The floor plate of a 95 kg indoor kiosk robot, 60 a year, has its top 116 mm above ground and takes 470 N, 20 mm off a caster's pivot; positions are x/y in mm from the axle's middle, y rearward. Underneath it carries casters (M6, 46 square) at ±144/−210 and ±148/223, a laser (M4, 40 square) at 0/−258, dock contacts (M6) at ±34/251 and ±34/271, and skin brackets (M4) at ±182/±130 and ±198/±130. On top stand suspension rods (M6) at ±131/±90, bay walls (M5) at x ±118, y −170/−135/135/185/275, battery guides (M3) at x ±86, y −103/57/217, bumper guides (M4) at 69/−266, 91/−216, −69/−216 and −91/−266, and switches (M3) at x ±42/±112, y −273/−261; 26 mm grommets sit at 0/−212 and ±146/270, a door's 24 x 2 tongues at ±60/299, the bumper stops at y −292, and drives fill |x| over 104 within |y| 66, tyres over 166 within 100.

Most neighbours screw into this plate, so it is 8 mm 5052-H32: an M6 thread gets 1.3 diameters without nuts underneath. It is laser cut, and the small holes are drilled and tapped in a jig.

The outline steps in around each drive. It is 102 mm from the middle within |y| 69, which clears the drive by 2 to 3 mm, and 162 mm within |y| 106, which clears the tyre by 4 to 6 mm. The waist is thus 204 mm wide. If the two rear casters push up with 470 N each, 243 mm away, the plate alone sees 228 N m / 2,176 mm³ = 105 MPa there, before the bay walls help.

The dock contacts' screws are countersunk from above, so that the battery passes over them. The door's slots are 30 x 3 mm: 1 mm of play round a 2 mm tongue holds the unlocked door up. The front edge lies at y −292, as the bumper's end stop.

CAD program (FreeCAD, mm):

```python
"""Main deck. Its slots are narrow enough to hold the unlocked battery door up."""

import FreeCAD as App
import Part
from FreeCAD import Vector

DECK_Z, DECK, DECK_NOSE = 108, 8, -292
DECK_TOP = DECK_Z + DECK
DECK_OUTLINE = [(130, DECK_NOSE), (212, -205), (212, -106), (162, -106), (162, -69), (102, -69), (102, 69), (162, 69), (162, 106), (212, 106), (212, 225), (140, 308)]
SHEET = 2
BAY = 98
BAY_REAR = 298
FOOT_X = 118
FOOT_Y = (-170, -135, 135, 185, 275)
GUIDE = (20, 3)
GUIDE_LENGTH = 480
GUIDE_SCREW_Y = (-160, 0, 160)
TONGUE_X = 60
TONGUE_SLOT = (30, 3)
GROMMET_D = 26
DECK_GROMMET = [(0, -212), (146, 270), (-146, 270)]
CONTACT_HOLDER = (30, 60, 68)
CONTACT_X = 34
CONTACT_Y = 222
TERMINAL_ROOM = (18, 38)
CASTER_AT = [(144, -210), (148, 223)]  # as far into the corners as their swing inside the skins allows
CASTER_HOLES = 46
LOW_LASER_Y = -258
PIN_X = 80
PIN_GUIDE = (36, 70, 20)
PIN_GUIDE_Y = -276
SWITCH, SWITCH_X, SWITCH_Y = (18, 34, 20), (-112, -42, 42, 112), -288
BRACKET_HOLES = (14, 30)
SIDE_MOUNT_X = 212
LOW_MOUNT_Y = (-130, 130)
DRIVE_X = 116
ROD_Y = 90
SLIDER_AXIS = 15
CLEAR = {3: 3.4, 4: 4.5, 5: 5.5, 6: 6.6, 8: 9}


def within(frames, places):
    return [(x + u, y + v) for x, y in frames for u, v in places]


def square(width, length=None):
    return [(i * width / 2, k * (length or width) / 2) for i in (-1, 1) for k in (-1, 1)]


def countersink(thread):
    """Diameter of the countersink for an ISO 10642 head."""
    return round(2.24 * thread, 2)


def holes(places, diameter):
    return [Part.makeCylinder(diameter / 2, DECK, Vector(x, y, DECK_Z)) for x, y in places]


def sunk_holes(places, thread):
    radius = countersink(thread) / 2
    depth = radius - 1
    cones = [Part.makeCone(1, radius, depth, Vector(x, y, DECK_TOP - depth)) for x, y in places]
    return holes(places, CLEAR[thread]) + cones


def slot(place, length, width):
    """A slot through the deck, lengthwise along x."""
    r = width / 2
    a = length / 2 - r
    wire = Part.Wire([
        Part.LineSegment(Vector(-a, -r, 0), Vector(a, -r, 0)).toShape(),
        Part.Arc(Vector(a, -r, 0), Vector(a + r, 0, 0), Vector(a, r, 0)).toShape(),
        Part.LineSegment(Vector(a, r, 0), Vector(-a, r, 0)).toShape(),
        Part.Arc(Vector(-a, r, 0), Vector(-a - r, 0, 0), Vector(-a, -r, 0)).toShape(),
    ])
    return Part.Face(wire).extrude(Vector(0, 0, DECK)).translated(Vector(place[0], place[1], DECK_Z))


def mirrored(points):
    """The right half of an outline, and its left half after it."""
    return [*points, *((-x, y) for x, y in points[::-1])]


REAR_MOUNT_Y = BAY_REAR + SHEET
LOW_MOUNT_SCREWS = [(side * (SIDE_MOUNT_X - back), y) for side in (1, -1) for y in LOW_MOUNT_Y for back in BRACKET_HOLES]
FOOT_SCREWS = [(side * FOOT_X, y) for side in (1, -1) for y in FOOT_Y]
ROD_X = DRIVE_X + SLIDER_AXIS
ROD_FEET = square(2 * ROD_X, 2 * ROD_Y)
CASTERS = [(side * x, y) for side in (-1, 1) for x, y in CASTER_AT]
CASTER_SCREWS = within(CASTERS, square(CASTER_HOLES))
GUIDE_SCREWS = [(side * (BAY - (GUIDE[0] - 8)), BAY_REAR - 1 - GUIDE_LENGTH / 2 + y) for side in (1, -1) for y in GUIDE_SCREW_Y]
PIN_GUIDES = [(side * PIN_X, PIN_GUIDE_Y + PIN_GUIDE[1] / 2) for side in (1, -1)]
PIN_GUIDE_SCREWS = [(-11, -25), (11, 25)]
SWITCHES = [(x, SWITCH_Y + SWITCH[1] / 2) for x in SWITCH_X]
SWITCH_SCREWS = [(0, -2), (0, 10)]
LOW_LASER_SCREWS = within([(0, LOW_LASER_Y)], square(40))
CONTACTS = [(side * CONTACT_X, CONTACT_Y) for side in (1, -1)]  # at the holder's front face
HOLDER_SCREWS = [(0, TERMINAL_ROOM[0] + 11), (0, CONTACT_HOLDER[1] - 11)]
TONGUE_SLOTS = [(side * TONGUE_X, REAR_MOUNT_Y - TONGUE_SLOT[1] / 2) for side in (1, -1)]


def deck_plate():
    corners = [Vector(x, y, DECK_Z) for x, y in mirrored(DECK_OUTLINE)]
    plate = Part.Face(Part.makePolygon([*corners, corners[0]])).extrude(Vector(0, 0, DECK))
    plate = plate.makeFillet(4, [e for e in plate.Edges if e.BoundBox.ZLength > DECK / 2])
    return plate.cut([
        *holes(FOOT_SCREWS, 5),
        *holes(CASTER_SCREWS, 6),
        *holes(GUIDE_SCREWS, 3),
        *holes(LOW_MOUNT_SCREWS, 4),
        *holes(within(PIN_GUIDES, PIN_GUIDE_SCREWS), 4),
        *holes(within(SWITCHES, SWITCH_SCREWS), 3),
        *holes(ROD_FEET, CLEAR[6]),
        *sunk_holes(within(CONTACTS, HOLDER_SCREWS), 6),
        *holes(LOW_LASER_SCREWS, CLEAR[4]),
        *holes(DECK_GROMMET, GROMMET_D),
    ])


deck = deck_plate().cut([slot(place, *TONGUE_SLOT) for place in TONGUE_SLOTS])

result = deck.removeSplitter()
Part.show(result)
```
